This link joins the shoulder of a search robot's arm to its elbow. Origin on the shoulder axis; x toward the elbow, y to the left, z up, in mm.

- Shoulder hub: face at y = -117, with a 90 spigot 4 high, and eight M5 threads on a 115 circle, every 30° from 75° to 285° off x.
- Fixed seal ring round that hub: 141 inside, 166 across, its face also at y = -117. The arm sweeps past it.
- Elbow drive: axis at x = 545, 124 flange seated at y = -94, eight M5 screws on a 104 circle, every 45° from 22.5° off x. Its 82 body reaches back to y = -186.5 and is serviced from there.
- Detector box: rests at y = -113, M5 threads at x = 180 and 332, z = ±10.
- Stowage bracket: underneath at z = -33, five M4 screws, at x = 228 (y = -172, -158, -144) and x = 322 (y = -168, -148).
- Four 4 mm lines run inside and must be reachable. A cover will be drawn to suit.
- Load: 180 N m peak at the shoulder, from a weight that hangs in the plane y = 0.
- Outdoors; 50 a year.

Two large round seats joined by a hollow beam would waste most of a solid block, and a weldment would warp at the bores. Fifty a year do not pay for a die. So the arm is sand-cast in A356 round one core; then its seats are faced and bored.

The beam is an open trough with 5 mm walls. Its open side, at y = -185, lets hands reach the lines and the elbow drive's rear, and takes the cover's fourteen M3 screws. The upper and lower walls, about 52 mm wide and 66 mm apart outside, carry the bending alone at 180,000 / 14,700 = 12 MPa, so casting sets the wall. The offset weight also twists the trough; that is to be tested.

The shoulder's foot is 137 mm across and the elbow's rim 126 mm. Each leaves 11 mm outside its screw circle. Two pads for the detector box stand 6 mm proud, so only they need milling there. Beside the foot, the beam passes the fixed seal ring with 2 mm to spare, and the foot's rim clears the ring's bore by 2 mm. A sand casting can stray by about as much, so from 68.5 out to 85 mm from the shoulder axis, whatever stands proud of y = -119 is faced off in the same setting.

CAD program (CadQuery, mm):

```python
"""Upper arm."""

import math
import cadquery as cq

UPPER_ARM = 545
PORT_PCD = 104
HOUSING_D = 82
RING_D = 124
FLANGE_T = 12
SHOULDER_SEAT = -82
SHOULDER_HUB_Z = 35
ELBOW_SEAT, ROOT_Y, ARM_FACE, ARM_INNER, ARM_HALF, ARM_END_R, ARM_WALL = -82, SHOULDER_SEAT - SHOULDER_HUB_Z, -185, -119, 33, 52, 5
ARM_WAIST, ROOT_PCD, ROOT_SCREW_Y, ARM_BORE = (135, 440), 115, -139, 90
CAP_SCREW_R = 48.5
MODULE_Y = -113
MODULE_PAD_X = (180, 332)
ARM_LUG_X = (155, 197, 239)
STOW_SCREWS = [(x, y) for x, ys in ((228, (-172, -158, -144)), (322, (-168, -148))) for y in ys]
CLEAR = {3: 3.4, 4: 4.5, 5: 5.5, 6: 6.6, 8: 9}


def sin(degrees):
    return math.sin(math.radians(degrees))


def cos(degrees):
    return math.cos(math.radians(degrees))


def circle(radius, angles, x=0):
    """Points (x, z) on a bolt circle round (x, 0)."""
    return [(x + radius * cos(a), radius * sin(a)) for a in angles]


def side_plane(y):
    """A workplane across a link at y, with u = x and v = z; it faces -y."""
    return cq.Workplane("XZ", origin=(0, y, 0))


def pegs(d, depth, points, y):
    """Cylinders from y towards +y, or towards -y if the depth is negative."""
    return side_plane(y).pushPoints(points).circle(d / 2).extrude(-depth)


def turn(profile, x=0):
    """Revolves a profile of (diameter, y) about the joint axis at x."""
    return (
        cq.Workplane("XY", origin=(x, 0, 0))
        .polyline([(d / 2, y) for d, y in profile])
        .close()
        .revolve(360, (0, 0, 0), (0, 1, 0))
    )


ELBOW_FACE = ELBOW_SEAT - FLANGE_T
PORTS = circle(PORT_PCD / 2, [22.5 + 45 * k for k in range(8)], UPPER_ARM)
ROOT_SCREWS = circle(ROOT_PCD / 2, range(75, 286, 30))
COVER_BOSSES = [(x, s * z) for x, z in ((150, 27), (290, 27), (415, 27), (455, 29)) for s in (-1, 1)]
NOTCH_SCREWS = circle(CAP_SCREW_R, (100, 180, 260)) + circle(CAP_SCREW_R, (-80, 0, 80), UPPER_ARM)
COVER_SCREWS = COVER_BOSSES + NOTCH_SCREWS
MODULE_SCREWS = [(x, z) for x in MODULE_PAD_X for z in (-10, 10)]


def tangent(radius, x, z):
    """Where a line from (x, z) touches the circle round the origin, on its upper side."""
    angle = math.atan2(z, x) + math.acos(radius / math.hypot(x, z))
    return radius * math.cos(angle), radius * math.sin(angle)


def arm_blank(radius, half, y):
    """The waisted side view of the arm, from y to the cover face."""
    (ax, az), (bx, bz) = tangent(radius, ARM_WAIST[0], half), tangent(radius, UPPER_ARM - ARM_WAIST[1], half)
    return (
        side_plane(y)
        .moveTo(ax, az)
        .lineTo(ARM_WAIST[0], half)
        .lineTo(ARM_WAIST[1], half)
        .lineTo(UPPER_ARM - bx, bz)
        .threePointArc((UPPER_ARM + radius, 0), (UPPER_ARM - bx, -bz))
        .lineTo(ARM_WAIST[1], -half)
        .lineTo(ARM_WAIST[0], -half)
        .lineTo(ax, -az)
        .threePointArc((-radius, 0), (ax, az))
        .close()
        .extrude(y - ARM_FACE)
        .edges("|Y")
        .edges(">>X[1] or >>X[2]")
        .fillet(120)
    )


def beam(inset):
    """Across the beam: a crowned inner side between two long chamfers."""
    y = ARM_INNER - inset
    edge = [(ARM_FACE, 70), (y - 52, 70), (y - 1, 21 - inset / 2)]
    return (
        cq.Workplane("YZ", origin=(-80, 0, 0))
        .polyline(edge + [(y, 0)] + [(u, -v) for u, v in reversed(edge)])
        .close()
        .extrude(UPPER_ARM + 160)
        .edges("|X")
        .edges(">>Y[-2]")
        .fillet(8)
    )


def module_pads(width, radius, y, depth):
    return (
        side_plane(y)
        .pushPoints([(x, 0) for x in MODULE_PAD_X])
        .rect(width, 38)
        .extrude(depth)
        .edges("|Y")
        .fillet(radius)
    )


def arm_skin():
    root = (
        turn([(0, ROOT_Y), (137, ROOT_Y), (137, ROOT_Y - 7), (2 * ARM_END_R, -158), (2 * ARM_END_R, ARM_FACE), (0, ARM_FACE)])
        .edges("%CIRCLE").edges(">>Y[-2]").fillet(3)
        .edges("%CIRCLE").edges(">>Y[1]").fillet(15)
    )
    elbow = (
        turn([(0, ELBOW_FACE), (RING_D + 2, ELBOW_FACE), (RING_D + 2, -122), (2 * ARM_END_R, -138), (2 * ARM_END_R, ARM_FACE), (0, ARM_FACE)], UPPER_ARM)
        .edges("%CIRCLE").edges(">>Y[1] or >>Y[-2]").fillet(8)
    )
    skin = (
        arm_blank(ARM_END_R - 3, ARM_HALF, ARM_INNER + 1)
        .intersect(beam(0))
        .union(root)
        .union(elbow)
        .union(module_pads(28, 12, ARM_INNER - 4, ARM_INNER - 4 - MODULE_Y))
    )
    for x in ARM_LUG_X:  # lugs on the top edge, beside the detector module
        skin = skin.union(cq.Workplane(obj=cq.Solid.makeCone(8, 6.5, 24, cq.Vector(x, ARM_INNER - 8, ARM_HALF - 13))))
    return skin


def arm_room():
    return (
        arm_blank(ARM_END_R - 3 - ARM_WALL - 2, ARM_HALF - ARM_WALL, ARM_INNER)
        .intersect(beam(ARM_WALL))
        .cut(pegs(13, 80, COVER_BOSSES, ARM_FACE))
        .cut(module_pads(18, 8, ARM_INNER, ARM_WALL + 3))
        .union(turn([(0, ROOT_Y), (ARM_BORE - 6, ROOT_Y), (ARM_BORE - 6, ROOT_Y - 10), (ARM_BORE - 2, ROOT_Y - 14), (ARM_BORE - 2, ARM_FACE), (0, ARM_FACE)]))
        .union(turn([(0, ELBOW_FACE), (HOUSING_D + 0.05, ELBOW_FACE), (HOUSING_D + 0.05, ELBOW_FACE - 17), (ARM_BORE, ELBOW_FACE - 21), (ARM_BORE, ARM_FACE), (0, ARM_FACE)], UPPER_ARM))
    )


stow_holes = cq.Workplane("XY", origin=(0, 0, -ARM_HALF)).pushPoints(STOW_SCREWS).circle(2).extrude(ARM_WALL + 1)

result = (
    arm_skin()
    .cut(arm_room())
    .cut(pegs(ARM_BORE + 0.05, -5, [(0, 0)], ROOT_Y))
    .cut(pegs(CLEAR[5], ROOT_Y - ROOT_SCREW_Y, ROOT_SCREWS, ROOT_SCREW_Y))
    .cut(pegs(9.5, -40, ROOT_SCREWS, ROOT_SCREW_Y))
    .cut(pegs(5, -16, PORTS, ELBOW_FACE))
    .cut(pegs(3, 11, COVER_SCREWS, ARM_FACE))
    .cut(pegs(CLEAR[5], 20, MODULE_SCREWS, ARM_INNER - ARM_WALL - 3))
    .cut(stow_holes)
)
```
